Two housings, one on each hub plate, enclose every arm root of a hexacopter. They back the arm up when a crash bends its metal clamp. We need 6,000 a year, and one shape should serve both positions.

Take the root's middle on the lower plate as datum, x outward:
- The plates are 35 mm apart, held by four metal columns 6 mm in diameter at x = ±15, y = ±15.5 mm. The columns must set the gap, not the housings.
- The arm is a 20 mm square tube rising outward at 4°. Its centreline is 17.5 mm high at the datum.
- A metal wedge, 36 mm long and 6 mm wide, fills the height under the tube. A second one, turned over end for end, fills the height above it.
- A landing gear lip stands at x = 21.3 mm.
- No screw preload or flight load may pass through the housing.
- Columns and housing should hold together before assembly. Outdoor use.

At 6,000 a year a small mould pays, and glass-filled nylon gives a tough, stiff housing. It would creep under screws, so it must stay out of the clamp path. Each saddle is 17.3 mm high, which leaves 0.4 mm between the pair. Its sloping floor lies 0.15 mm below the tube's seat.

The channel is 20.5 mm wide and follows the 4° rise. Turned over end for end, the same slope fits the top of the tube, so one cavity makes both.

The 42 mm square block is hollowed by a window round the wedge and one in each cheek. A ledge about 1.8 mm wide remains under each tube wall. The outside and windows have 1° of draft. The column holes grip by 0.06 mm over the 6 mm next to the split, where the columns also align the two saddles; below that they open out at 0.6°. Each end has a shallow framed recess.

The model, in CadQuery:

```python
"""Root saddle."""

from math import cos, radians, tan
import cadquery as cq

DIHEDRAL = 4
PLATE_GAP = 35
BOLT_ROW_PITCH = 30
BOLT_PITCH = 15.5
WEDGE_L = 36
STANDOFF_D = 6
SADDLE_L = 42
SADDLE_W = 42
SADDLE_CORNER_R = 1.5
SADDLE_GAP = 0.4  # between the two, so that the plates seat on the standoffs
LEDGE_RELIEF = 0.15  # below the wedge, so that the tube seats on metal
CHANNEL_PLAY = 0.5
MOUTH_W = 31
MOUTH_DEPTH = 1
MOUTH_RIM = 4
SADDLE_WALL = 1.8
WEDGE_PLAY = 0.3
CORE_R = 1.2
CHANNEL_LEAD = 0.6
STANDOFF_GRIP = 0.06
STANDOFF_SEAT_L = 6
STANDOFF_LEAD = 0.4
DRAFT = 1
PIN_DRAFT = 0.6
TUBE = 20
SADDLE_H = (PLATE_GAP - SADDLE_GAP) / 2
STANDOFF_SEAT_R = (STANDOFF_D - STANDOFF_GRIP) / 2
CHANNEL_W = TUBE + CHANNEL_PLAY
BOLT_SPOTS = [(x * BOLT_ROW_PITCH / 2, y * BOLT_PITCH) for x in (-1, 1) for y in (-1, 0, 1)]
STANDOFF_SPOTS = [spot for spot in BOLT_SPOTS if spot[1] != 0]


def seat_height(x):
    """Height of the tube's sloping underside above the lower plate."""
    return PLATE_GAP / 2 - TUBE / 2 / cos(radians(DIHEDRAL)) + x * tan(radians(DIHEDRAL))


def rounded_rect(length, width, radius):
    """Sketch of a rectangle with rounded corners."""
    return cq.Sketch().rect(length, width).vertices().fillet(radius)


def saddle_body():
    """A saddle before its holes: the block, the channel, the mouths and the windows."""
    floor = cq.Plane(cq.Location((0, 0, seat_height(0) - LEDGE_RELIEF), (0, 1, 0), -DIHEDRAL))
    top_down = cq.Plane(origin=(0, 0, SADDLE_H), xDir=(1, 0, 0), normal=(0, 0, -1))
    spread = SADDLE_H * tan(radians(DRAFT))
    cheek_in, cheek_out = TUBE / 2 - CHANNEL_PLAY, SADDLE_W / 2 - SADDLE_WALL - spread
    cheek_y = (cheek_in + cheek_out) / 2

    block = (
        cq.Workplane("XY")
        .placeSketch(rounded_rect(SADDLE_L, SADDLE_W, SADDLE_CORNER_R))
        .extrude(SADDLE_H, taper=DRAFT)
    )
    # The sloping channel with its lead-in, and a mouth at each end
    channel = cq.Workplane(floor).rect(2 * SADDLE_L, CHANNEL_W).extrude(SADDLE_H, taper=-DRAFT)
    lead_in = (
        cq.Workplane("XY", origin=(0, 0, SADDLE_H - CHANNEL_LEAD))
        .rect(2 * SADDLE_L, CHANNEL_W)
        .extrude(2 * CHANNEL_LEAD, taper=-45)
    )
    mouth = (
        cq.Workplane("XY", origin=(SADDLE_L / 2, 0, MOUTH_RIM))
        .rect(2 * MOUTH_DEPTH, MOUTH_W)
        .workplane(offset=SADDLE_H)
        .rect(2 * (MOUTH_DEPTH + spread), MOUTH_W + 2 * spread)
        .loft(ruled=True)
    )
    # The wedge's window and one in each cheek leave a ledge under each wall of the tube
    wedge_window = (
        cq.Workplane("XY")
        .placeSketch(rounded_rect(WEDGE_L + 2 * WEDGE_PLAY, 2 * (cheek_in - SADDLE_WALL), CORE_R))
        .extrude(SADDLE_H, taper=-DRAFT)
    )
    cheek_windows = (
        cq.Workplane(top_down)
        .pushPoints([(0, -cheek_y), (0, cheek_y)])
        .placeSketch(
            rounded_rect(BOLT_ROW_PITCH - STANDOFF_D - 2 * SADDLE_WALL, cheek_out - cheek_in, CORE_R)
        )
        .extrude(SADDLE_H, taper=DRAFT)
    )
    return (
        block.cut(channel)
        .cut(lead_in)
        .cut(mouth)
        .cut(mouth.rotate((0, 0, 0), (0, 0, 1), 180))
        .cut(wedge_window)
        .cut(cheek_windows)
    )


saddle, relief_l = saddle_body(), SADDLE_H - STANDOFF_SEAT_L
# The standoffs are gripped next to the split, where they dowel the two saddles
standoff_seat = (
    cq.Workplane("XZ")
    .polyline(
        [
            (0, 0),
            (STANDOFF_SEAT_R + relief_l * tan(radians(PIN_DRAFT)), 0),
            (STANDOFF_SEAT_R, relief_l),
            (STANDOFF_SEAT_R, SADDLE_H - STANDOFF_LEAD),
            (STANDOFF_SEAT_R + STANDOFF_LEAD, SADDLE_H),
            (0, SADDLE_H),
        ]
    )
    .close()
    .revolve(360, (0, 0, 0), (0, 1, 0))
)
for x, y in STANDOFF_SPOTS:
    saddle = saddle.cut(standoff_seat.translate((x, y, 0)))

result = saddle
```
